- One each side of a drone's body, this frame joins two decks and carries the raised rear arms. 200 a year; one shape should serve both sides.
- Datum: y to the rear from body centre, z up from the front arms' axis, mm.
- Lower deck against z −13: M3 screws at y −91, −50, −6, 29, 91.
- Upper deck against z 13: M3 at y −91, −50, −6.
- Rear arm box on z 60: M3 at y 64 and 92.
- Outer face, at z 0: mast clamp, M3 at y 7 and 29; landing strut, M3 at y −18.5 and −9.5.
- Aerial leads, 1.4 mm thick, cross it at z −2, y 37 to 48.
- Loads: the rear rotors lift each frame with 80 N acting at y 288; a hard landing pushes the strut up with 840 N.
- Outdoors, wet.

The deck screws enter the frame's edges, and that sets its thickness: 6 mm plate leaves 1.5 mm of metal on each side of an M3 thread. 6061-T6 is strong enough. It is routed in outline, then tapped in a jig.

At the back the plate rises as a tower from z 13 to z 60. The rotors try to tip the arm box about the tower's front edge at y 58, so the rear screw pulls with 80 × (288 − 58) / (92 − 58) = 540 N. The 7 mm upright behind the tower's window takes this pull down; the sloping front edge takes the push at y 58 and leads it into the long lower part.

Windows lighten the plate between the deck screws. It stays solid where the strut and the mast clamp bolt on. The rear lower window, y 35 to 85, also passes the aerial leads.

The side threads go right through, so the same piece fits left and right.

CAD program (build123d, mm):

```python
"""Side frame."""

from build123d import *

STEP = 75  # the rear arms stand this much higher
LEG_Y = -14
PLATE, GAP = 2, 26
DECK_TOP = GAP / 2 + PLATE
RAIL_T = 6
RAIL_Y = 98
TOWER_FOOT, TOWER_Y, TOWER_TOP = 20, 58, STEP - DECK_TOP
TOWER_SCREWS = (64, 92)
RAIL_SCREWS_TOP, RAIL_SCREWS_LOW = (-91, -50, -6), (-91, -50, -6, 29, 91)
STRUT_SCREWS = (LEG_Y - 4.5, LEG_Y + 4.5)
MAST_Y = 18
MAST_SCREWS = (MAST_Y - 11, MAST_Y + 11)
PITCH = {2.5: 0.45, 3: 0.5, 4: 0.7}
DOWN = (Align.CENTER, Align.CENTER, Align.MAX)
X = Vector(1, 0, 0)
Z = Vector(0, 0, 1)


def at(x, y, z, out=Z):
    """A place on a face; out points away from the material."""
    return Location(Plane((x, y, z), z_dir=out))


def bore(d, depth):
    Cylinder(d / 2, depth, align=DOWN, mode=Mode.SUBTRACT)


def tapped(d, depth):
    """A blind thread, with its core hole three pitches deeper."""
    bore(d, depth)
    bore(d - PITCH[d], depth + 3 * PITCH[d])


def outline(points, r=0):
    area = sum(a[0] * b[1] - a[1] * b[0] for a, b in zip(points, points[1:] + points[:1]))
    with BuildSketch() as s:
        Polygon(*(points if area > 0 else points[::-1]), align=None)
        if r:
            fillet(s.vertices(), r)
    return s.sketch


def panel(x0, x1, y0, y1, r=0):
    return outline([(x0, y0), (x1, y0), (x1, y1), (x0, y1)], r)


h = GAP / 2
with BuildPart() as p:
    with BuildSketch(Plane.YZ):
        add(outline([(-RAIL_Y, -h), (RAIL_Y, -h), (RAIL_Y, TOWER_TOP), (TOWER_Y, TOWER_TOP), (TOWER_FOOT, h), (-RAIL_Y, h)], 3))
        for front, rear in zip(RAIL_SCREWS_LOW, RAIL_SCREWS_LOW[1:]):
            if not front < MAST_Y < rear:
                last = STRUT_SCREWS[0] - 5 if front < LEG_Y < rear else rear - 6
                add(panel(front + 6, last, 4 - h, h - 4, 5), mode=Mode.SUBTRACT)
        add(outline([(TOWER_FOOT + 10, h + 2), (RAIL_Y - 7, h + 2), (RAIL_Y - 7, TOWER_TOP - 10), (TOWER_Y, TOWER_TOP - 10)], 5), mode=Mode.SUBTRACT)
    extrude(amount=RAIL_T / 2, both=True)
    with Locations([at(0, y, h) for y in RAIL_SCREWS_TOP] + [at(0, y, -h, -Z) for y in RAIL_SCREWS_LOW]):
        tapped(3, 7)
    with Locations([at(0, y, TOWER_TOP) for y in TOWER_SCREWS]):
        tapped(3, 6)
    with Locations([at(RAIL_T / 2, y, 0, X) for y in MAST_SCREWS + STRUT_SCREWS]):
        bore(3, RAIL_T)

result = p.part
```
